Background: a robot's lower arm has an open channel in its outer side for the cable harness. This piece closes the channel and holds the harness, which flexes in free loops beyond both ends.

Heights z run up the arm from the shoulder axis; x is across, from the arm's middle.

- Arm face: flat for about x ±37, z 196 to 530. M6 threads at x ±28, z 206 and 514.
- Channel: 39 mm wide, 35 mm deep, on x = 0.
- Harness: 24 mm thick, behind the cover. Hold it at about z 145, 245, 475 and 536.
- Below z 196 it slopes inward by 13°. At the top hold it leans 12° toward −x.
- Allow for further ties.
- The arm lifts this weight in every cycle. Coolant and swarf fall on it.
- Yearly need: 800.

Because the arm lifts it, the cover is aluminium: 5052 sheet, 3 mm thick, laser-cut, bent once and powder-coated. About 300 cm² of it weighs 0.24 kg; steel would weigh nearly three times as much.

The plate is 72 mm wide over most of its length, which spans the 39 mm channel and gives the four screws a seat on both banks. At z 196 it bends inward by 13° and follows the harness for 66 mm.

Each hold is a pair of slots, so the tie passes round the harness and through the sheet. On the flat part they are 28 mm apart, a little more than the harness. On the sloping tongue they are 36 mm apart. The top pair is turned by 12° to stand square to the cables.

Two more slot pairs on the tongue and six 4 mm holes take further ties. Two of the holes are near the top edge. The other four are at x ±14, z 225 and 499, over the channel and in line with the slots. At x ±28, in line with the screws, they would lie on the arm's flat face, 8.5 mm outside the channel, and no tie could pass behind them.

CAD program (FreeCAD, mm):

```python
"""Arm cover."""

import math
import FreeCAD as App
import Part
from FreeCAD import Vector

CLEAR = {3: 3.4, 4: 4.5, 5: 5.5, 6: 6.6, 8: 9, 10: 11, 12: 13.5, 16: 18}
SHEET = 3


def polar(radius, angle, centre=(0, 0)):
    return (centre[0] + radius * math.cos(math.radians(angle)), centre[1] + radius * math.sin(math.radians(angle)))


def ring(circle, count, first=0, centre=(0, 0)):
    return [polar(circle / 2, first + k * 360 / count, centre) for k in range(count)]


def grid(across, up, centre=(0, 0)):
    return [(centre[0] + a * across / 2, centre[1] + b * up / 2) for a, b in ((1, 1), (-1, 1), (-1, -1), (1, -1))]


def heading(a, b):
    return math.degrees(math.atan2(b[1] - a[1], b[0] - a[0]))


ARM_OUTSIDE = -192
CHANNEL_KNEE = 196
CHANNEL_SLOPE = 13
ARM_TIES, ARM_LOW_TIE, TOP_TIE_LEAN = (245, 475, 536), 52, 12
ARM_COVER_SCREWS = [(x, z) for z in (206, 514) for x in (-28, 28)]
ARM_COVER_HOLES = [*[(x, z) for z in (225, 499) for x in (-14, 14)], (-30, 536), (19, 547)]  # for further ties; the four at x ±14 open into the channel, beside the harness


def corner_arcs(corners):
    """For each corner: where its arc starts, its middle and its end."""
    arcs = []
    for before, here, after in zip([corners[-1], *corners], corners, [*corners[1:], corners[0]]):
        radius, come, go = (*here, 0)[2], heading(before, here), heading(here, after)
        turn = (go - come + 180) % 360 - 180
        back, inward = radius * math.tan(math.radians(abs(turn) / 2)), math.copysign(90, turn)
        start = polar(-back, come, here)
        centre = polar(radius, come + inward, start)
        middle = polar(radius, come - inward + turn / 2, centre)
        arcs.append([Vector(*p, 0) for p in (start, middle, polar(back, go, here))])
    return arcs


def outline(corners):
    arcs = corner_arcs(corners)
    edges = []
    for (start, middle, end), following in zip(arcs, [*arcs[1:], arcs[0]]):
        if start.distanceToPoint(end) > 1e-6:
            edges.append(Part.Arc(start, middle, end).toShape())
        if end.distanceToPoint(following[0]) > 1e-6:
            edges.append(Part.LineSegment(end, following[0]).toShape())
    return Part.Face(Part.Wire(edges))


BEND_RADIUS = SHEET


def blank(corners, thick, holes=(), windows=()):
    up = Vector(0, 0, thick)
    tools = [Part.makeCylinder(d / 2, thick, Vector(x, y, 0)) for d, places in holes for x, y in places]
    tools += [outline(window).extrude(up) for window in windows]
    return outline(corners).extrude(up).cut(tools)


def tie_slots(at, across, pitch=20):
    """Two slots for a cable tie, apart in that direction."""
    return [[(u, v, 1) for u, v in grid(*((3, 6) if across < 45 else (6, 3)), centre)] for centre in ring(pitch, 2, across, at)]


plate = blank(
    [(-36, CHANNEL_KNEE), (36, CHANNEL_KNEE), (36, 526, 10), (20, 556, 4), (-42, 544, 4), (-36, 522, 10)],
    SHEET,
    holes=[(CLEAR[6], ARM_COVER_SCREWS), (4, ARM_COVER_HOLES)],
    windows=[slot for z, lean in zip(ARM_TIES, (0, 0, TOP_TIE_LEAN)) for slot in tie_slots((0, z), lean, 28)])

# The flange runs out along x from its bend, which lies along y
hinge, axis = Vector(0, 0, -BEND_RADIUS), Vector(0, 1, 0)
section = Part.Face(Part.makePolygon([Vector(0, 0, 0), Vector(0, 72, 0), Vector(0, 72, SHEET), Vector(0, 0, SHEET), Vector(0, 0, 0)]))
bend = section.revolve(hinge, axis, CHANNEL_SLOPE)
flange = blank(
    [(0, 0), (44, 0, 10), (66, 8, 4), (66, 64, 4), (44, 72, 10), (0, 72)],
    SHEET,
    windows=[slot for out in (13, 38, ARM_LOW_TIE) for slot in tie_slots((out, 36), 90, 36)])
flange = flange.rotated(hinge, axis, CHANNEL_SLOPE)

on = App.Placement(Vector(0, ARM_OUTSIDE, 0), App.Rotation(Vector(1, 0, 0), 90))
edge = on * App.Placement(Vector(-36, CHANNEL_KNEE, 0), App.Rotation(Vector(0, 0, 1), -90))

plate = plate.transformed(on.toMatrix())
bend = bend.transformed(edge.toMatrix())
flange = flange.transformed(edge.toMatrix())

result = plate.fuse(bend).fuse(flange).removeSplitter()
Part.show(result)
```
